Four of these keep a drone's motor leads off the spinning motors, so 160 are needed a year. Each sits in a 27.5 mm round passage between a motor's cup and a boom tube, whose end is 26 mm from the motor's axis. The can turns at 20 mm radius, its lower edge 3.5 mm below the passage's axis. A 7 mm lead runs 9.2 mm below that axis and 4.5 mm to one side, the side depending on the boom's end. At the rear motors three 1 mm cores also pass, 12.3 mm below the axis on the centre line. For repairs the motor must come out together with its lead, whose far end carries a plug 21 mm wide and 8.2 mm thick.

The lead has to be held down but still slide, so the guide is a bonded disc with a notch, not a clamp. It is 27.3 mm across, which leaves 0.1 mm of glue all round, and 3 mm thick. It lies from 23 to 26 mm from the motor's axis: one face is level with the tube's end, and the other stays 3 mm from the can.

The notch is open at the bottom and ends 5.6 mm below the axis. That keeps the top of the 7 mm lead about 2 mm under the can's edge. It is 16.2 mm wide and symmetrical, so one shape serves a lead on either side and leaves room for the thin cores. The 21 mm plug can't pass it, so the plug must be unsoldered before the motor and its lead are drawn out.

Nothing loads it but the lead's own springiness. Printed PA12 is ample, and the small discs fill gaps in a printing run. The notch's upper corners are rounded to 3.5 mm, to match the lead.

The model, in FreeCAD:

```python
"""Lead guide. Shuts a block's cable way toward the spinning bell; the leads slide in its notch, so that a motor comes out with its lead. The origin is where the motor's axis meets the passage's axis; x points toward the boom tube, z up."""

import math

import FreeCAD as App
import Part
from FreeCAD import Vector

BOND = 0.1  # glue line
WAY_D = 27.5
MOTOR_LEAD = 7
GUIDE, GUIDE_LEAD = (23, 3), (4.5, -9.2)  # a guide's distance from its motor's axis and its thickness; y and z at which it holds the lead, 2 under the bell


y, z = GUIDE_LEAD
x = GUIDE[0]
radius = WAY_D / 2 - BOND
corner = MOTOR_LEAD / 2
side = y + MOTOR_LEAD / 2 + BOND  # the notch's half width
top = z + MOTOR_LEAD / 2 + BOND
foot = -math.sqrt(radius**2 - side**2)  # where the notch's sides meet the rim
bend = corner * (1 - math.sqrt(0.5))  # from the notch's sides and top to the middle of its rounded corners

profile = Part.Wire([
    Part.Arc(Vector(x, side, foot), Vector(x, 0, radius), Vector(x, -side, foot)).toShape(),
    Part.LineSegment(Vector(x, -side, foot), Vector(x, -side, top - corner)).toShape(),
    Part.Arc(Vector(x, -side, top - corner), Vector(x, -side + bend, top - bend), Vector(x, -side + corner, top)).toShape(),
    Part.LineSegment(Vector(x, -side + corner, top), Vector(x, side - corner, top)).toShape(),
    Part.Arc(Vector(x, side - corner, top), Vector(x, side - bend, top - bend), Vector(x, side, top - corner)).toShape(),
    Part.LineSegment(Vector(x, side, top - corner), Vector(x, side, foot)).toShape(),
])
guide = Part.Face(profile).extrude(Vector(GUIDE[1], 0, 0))

result = guide
Part.show(result)
```
